The crown is the cover round the top of a lamp tower. Datum: the top of its carrier plate and the axis; angles from the handle.

It is held by M4 threads at radius 214, every 45°. Sixteen lamps with 54.4 mm rings lift out at radius 217, at 12.75, 34.25, 55.75 and 77.25° per quarter. A 7 mm screw head stands at 248.5 outside each. Pillars, 14 mm over corners, rise at 226, at 23.5 and 66.5° per quarter. Posts, 16 mm, pass outside at 246, at 0, 90, 180 and 270°. Springs and wiring fill the middle to radius 205.

Sensors with 24.6 mm lenses look out 74 mm up at every lamp angle but 55.75°. At that angle, in the first quarter only, a switch bezel needs a 42 mm hole 68 mm up.

The lid's underside is at 110.5, its skirt 288.5 inside. 40 m³/h leaves between lid and cover. UV-C, wet wiping. 60 a year.

At sixty a year a large thin shell suits vacuum forming: flame-retardant ABS drawn into a hollow tool, which also gives the outside its shape. It is painted, because UV-C attacks ABS. The draw stretches 0.23 m² of sheet to 0.46 m² of floor and wall, so a wall of 3.6 mm on average takes sheet of about 7 mm; it comes out thinnest at the foot.

Each lamp gets a rounded pod of 45.5 mm radius at the rim. The pods' centres lie on a 237.5 mm radius, 20.5 mm outside the lamps, so that sensors fit in front of a lamp's way out. The walls lean out 1.3° toward the rim to leave the tool. Grooves between the groups clear the posts, by 0.85 mm at the rim.

It is 107.5 mm high, which leaves 3 mm under the lid. Round a rim of some 2.1 m that is 63 cm², so the air leaves at about 2 m/s.

The floor is routed out to radius 205, with 60 mm lamp openings and notches for the screw heads. The fixing holes are 5.5 mm, wide for M4, to allow for forming errors.

The part in CadQuery (millimetres):

```python
"""Crown."""

import math
import cadquery as cq

LAMP_R = 217
LAMP_PITCH = 21.5  # degrees within a group
OUTRIGGERS = (0, 90, 180, 270)
GROUPS = [a + 45 for a in OUTRIGGERS]
LAMPS = [g + (k - 1.5) * LAMP_PITCH for g in GROUPS for k in range(4)]
MOTION_PODS = sorted(LAMPS[1::4] + LAMPS[3::4])  # 43 and 47 degrees apart: their fields meet 0.5 m from the axis
DOSE_PODS = LAMPS[0::4]
SWITCH_POD = LAMPS[2]  # the third pod of each group has no sensor; the one in the first quarter carries the main switch
POST_R = 246
CARRIER_Z = 1210
CARRIER_T = 5
CARRIER_TOP = CARRIER_Z + CARRIER_T
CUP_SCREW_R = 31.5
LID_TOP = 1328
LID_T = 2.5
LID_Z = LID_TOP - LID_T
LID_VENT = 3  # the air leaves over the crown's rim and under the lid's skirt, where nothing can drip in
CROWN_T, CROWN_H, CROWN_FOOT_R = 3.6, LID_Z - LID_VENT - CARRIER_TOP, 6
POD_CIRCLE, POD_R, POD_GROOVE_R, POD_DRAFT = 237.5, 45.5, 5, 1.3
CROWN_OPENING_R, CROWN_LAMP_R, CROWN_NOTCH_R = 205, 30, 6
CROWN_SCREW_R, CROWN_SCREWS, CROWN_SCREW_HOLE = 214, range(0, 360, 45), 5.5
SPACER_R, SPACER_FLATS, SPACERS = 226, 12, [g + s * LAMP_PITCH for g in GROUPS for s in (-1, 1)]
SENSOR_Z, SENSOR_HOLE = 1289, 25
SWITCH_Z, SWITCH_HOLE = 1283, 42


def polar(r, angle, z=0):
    return (r * math.cos(math.radians(angle)), r * math.sin(math.radians(angle)), z)


def pod_radius(z):
    """Outside radius of a pod, z above the crown's underside."""
    return POD_R - (CROWN_H - z) * math.tan(math.radians(POD_DRAFT))


def pod_outline(radius, z):
    """Sixteen pods of that radius, and the round grooves that join them; a post stands in every fourth."""
    half = math.radians(LAMP_PITCH / 2)
    groove_circle = POD_CIRCLE * math.cos(half) + math.sqrt((POD_R + POD_GROOVE_R) ** 2 - (POD_CIRCLE * math.sin(half)) ** 2)
    grooves = [cq.Vector(polar(POST_R, g - 45) if k == 0 else polar(groove_circle, g + (k - 2) * LAMP_PITCH)) for g in GROUPS for k in range(4)]
    pods = [cq.Vector(polar(POD_CIRCLE, a)) for a in LAMPS]
    touch = lambda pod, groove: pod + (groove - pod).normalized() * radius
    start = touch(pods[0], grooves[0])
    outline = cq.Workplane("XY", origin=(0, 0, z)).moveTo(start.x, start.y)
    for k, pod in enumerate(pods):
        after, following = grooves[(k + 1) % len(pods)], pods[(k + 1) % len(pods)]
        outline = (
            outline
            .threePointArc(pod + pod.normalized() * radius, touch(pod, after))
            .threePointArc(after - after.normalized() * ((after - pod).Length - radius), touch(following, after))
        )
    return outline.close().val()


def crown_skin(inset, height):
    """The solid within the crown's outside (inset 0), or within its inside (inset one wall)."""
    outlines = [pod_outline(pod_radius(z) - inset, z) for z in (inset, height)]
    skin = cq.Workplane(obj=cq.Solid.makeLoft(outlines, True))
    return skin.faces("<Z").edges().fillet(CROWN_FOOT_R - inset)


def crown_opening(depth):
    return (
        cq.Workplane("XY")
        .circle(CROWN_OPENING_R)
        .extrude(depth)
        .pushPoints([polar(LAMP_R, a) for a in LAMPS])
        .circle(CROWN_LAMP_R)
        .extrude(depth)
        .pushPoints([polar(LAMP_R + CUP_SCREW_R, a) for a in LAMPS])
        .circle(CROWN_NOTCH_R)
        .extrude(depth)
    )


POD_HOLES = [(a, SENSOR_Z, SENSOR_HOLE) for a in MOTION_PODS + DOSE_PODS] + [(SWITCH_POD, SWITCH_Z, SWITCH_HOLE)]
CROWN_WINDOWS = [(polar(POD_CIRCLE + POD_R + 2, a, z - CARRIER_TOP), polar(-1, a), d) for a, z, d in POD_HOLES]
CROWN_HOLES = [(polar(SPACER_R, a), SPACER_FLATS + 4) for a in SPACERS] + [(polar(CROWN_SCREW_R, a), CROWN_SCREW_HOLE) for a in CROWN_SCREWS]

crown = crown_skin(0, CROWN_H).cut(crown_skin(CROWN_T, CROWN_H + 1))
crown = crown.cut(crown_opening(CROWN_T + 1))
for point, d in CROWN_HOLES:
    crown = crown.cut(cq.Workplane("XY", origin=point).circle(d / 2).extrude(CROWN_T + 1))
for point, inward, d in CROWN_WINDOWS:
    crown = crown.cut(cq.Workplane(cq.Plane(origin=point, normal=inward)).circle(d / 2).extrude(POD_R / 2))

result = crown
```
